Please design the bearing housing for a swinging wheel arm. There are two in each robot, so 400 a year.

The arm is a 4.76 mm steel plate whose nose reaches 16 mm above the pivot's centre and 14.9 below it. Your part goes through the nose, square to the plate, and stands 1 mm proud of the plate's outer face. I will cut the hole 0.3 mm over your outside diameter.

It turns on a fixed 12 mm pin between two cheeks 42.8 mm apart. Two bought plain bushes press in from the ends: 14 mm outside, 12 long including a flange 1 thick. The widths of cheeks, housing and bushes can scatter by 0.64 mm together, and the arm must still swing freely.

The wheel stands to one side, so the pivot takes a couple of about 8.6 N m and a thrust of 107 N. The swing is slow, 5 degrees each way, in a dry place.

The length follows from the gap: 42.8 less two flanges of 1 and 0.8 of end play leaves 40 mm. The play covers the 0.64 of scatter. The bushes then sit about 30 mm apart, and the couple puts 8,600 / 30 = 287 N on each. With half the thrust that is about 340 N, or 2.4 N/mm² on 12 x 12 mm, which is light for a plain bush.

I turn it from 22.225 mm bar in S235, the same steel as the plate, since it is welded in. Round the 14 mm bore this leaves a wall of 4.1 mm, and in the nose about 4.7 mm of plate above the hole and 3.6 below it. A thicker bar would thin the nose.

On the lathe the piece is only faced to length. The bore is drilled and reamed after welding, because the weld's heat would pull a finished seat out of round and the bushes need a true press fit.

The model, in build123d:

```python
"""Yoke boss. It is reamed once it is welded into the yoke's nose."""

import math
from build123d import *

BOSS_D = 22.225
BOSS_L = 40
BUSH_OD = 14


def rounded(corners):
    """A face with these corners (u, v) or (u, v, radius)."""
    points, edges, ends = [Vector(*c[:2]) for c in corners], [], []
    for k, corner in enumerate(corners):
        here, radius = points[k], corner[2] if len(corner) > 2 else 0
        back, on = (points[k - 1] - here).normalized(), (points[(k + 1) % len(points)] - here).normalized()
        half = math.radians(back.get_angle(on)) / 2
        ends.append((here + back * radius / math.tan(half), here + on * radius / math.tan(half)))
        if radius:
            edges.append(Edge.make_three_point_arc(ends[-1][0], here + (back + on).normalized() * radius * (1 / math.sin(half) - 1), ends[-1][1]))
    assert all((ends[k][0] - ends[k - 1][1]).dot(points[k] - points[k - 1]) > 0 for k in range(len(ends))), f"two radii run into each other: {corners}"
    edges += [Edge.make_line(ends[k - 1][1], ends[k][0]) for k in range(len(ends))]
    face = Face(Wire(edges))
    return face if face.normal_at().Z > 0 else -face


def turned(profile):
    """The solid of revolution about z with this outline (radius, z)."""
    with BuildPart() as p:
        with BuildSketch(Plane.XZ):
            add(rounded(profile))
        revolve(axis=Axis.Z)
    return p.part


outside = BOSS_D
bore = BUSH_OD
low = 0
high = BOSS_L

result = turned([(bore / 2, low), (outside / 2, low), (outside / 2, high), (bore / 2, high)])
```
